- The metal centre of a robot's drive wheel, under a bonded rubber tyre 176 mm across and 40 mm wide. The rubber should be at least 10 mm thick.
- Positions run outward from the wheel carrier's inner face. Tyre: 55 to 95 mm. Carrier's outer face: 50 mm.
- In the way: a bearing cap, 84 mm across, reaching to 60 mm, with four 10 mm screw heads at the corners of a 50 mm square, reaching to 66 mm.
- Axle: 20 mm diameter, shoulder at 61 mm, end at 90 mm. Its 6 mm key lies from 63 to 88 mm and stands 2.5 mm proud.
- A 28 mm washer with an M8 screw holds the wheel on.
- Peak torque 60 N m; shock load 2,200 N.
- 300 a year.

The cap and its screws stand inside the tyre's width, so the core has to be hollow on that side. I turn it from a slice of 6061-T6, 150 mm across, which leaves 13 mm of rubber, and dish the inner face 16 mm deep. The dish's floor at 71 mm clears the screw heads by 5 mm, and an 8 mm rim stays under the tyre.

A 42 mm hub rises from the dish to the axle's shoulder at 61 mm. It passes inside the screw heads, which begin 30 mm from the axis, and stands 1 mm off the cap.

The bore is 30 mm long, with a broached keyway. At peak, 60 N m / 10 mm = 6 kN presses on 19 × 2.5 mm of key flank: 126 MPa, about half the alloy's yield.

A recess 4 mm deep in the outer face takes the washer. Beyond it the web is left 24 mm thick.

The model, in FreeCAD:

```python
"""Wheel core."""

import FreeCAD as App
import Part
from FreeCAD import Vector

LEAD_IN = 0.5  # chamfer on bores and shaft ends
WHEEL_W = 40
TRACK = 400
CORE_D = 150
CARRIER_Y = 125
AXLE_D = 20
KEY_W = 6
KEY_ROOF = 12.8
HUB_AT, HUB_L, HUB_D = 61, 30, 42
RIM_AT = TRACK / 2 - WHEEL_W / 2 - CARRIER_Y
WASHER_D = 28


def turned(profile):
    """A round piece from its half section: points (radius, z)."""
    points = [Vector(r, 0, z) for r, z in profile]
    face = Part.Face(Part.makePolygon(points + points[:1]))
    return face.revolve(Vector(0, 0, 0), Vector(0, 0, 1), 360)


RIM_END, HUB_END, DISH_R, DISH_DEEP = RIM_AT + WHEEL_W, HUB_AT + HUB_L, CORE_D / 2 - 8, 16
CORE_INNER_FACE = [(DISH_R, RIM_AT), (DISH_R, RIM_AT + DISH_DEEP), (HUB_D / 2, RIM_AT + DISH_DEEP), (HUB_D / 2, HUB_AT)]
CORE_OUTER_FACE = [(WASHER_D / 2 + 4, HUB_END), (WASHER_D / 2 + 4, RIM_END)]

bore = [(AXLE_D / 2 + LEAD_IN, HUB_AT), (AXLE_D / 2, HUB_AT + LEAD_IN), (AXLE_D / 2, HUB_END)]
core = turned([(CORE_D / 2, RIM_AT), *CORE_INNER_FACE, *bore, *CORE_OUTER_FACE, (CORE_D / 2, RIM_END)])
core = core.cut(Part.makeBox(KEY_ROOF, KEY_W, 2 * RIM_END, Vector(0, -KEY_W / 2, 0)))

result = core.removeSplitter()
Part.show(result)
```
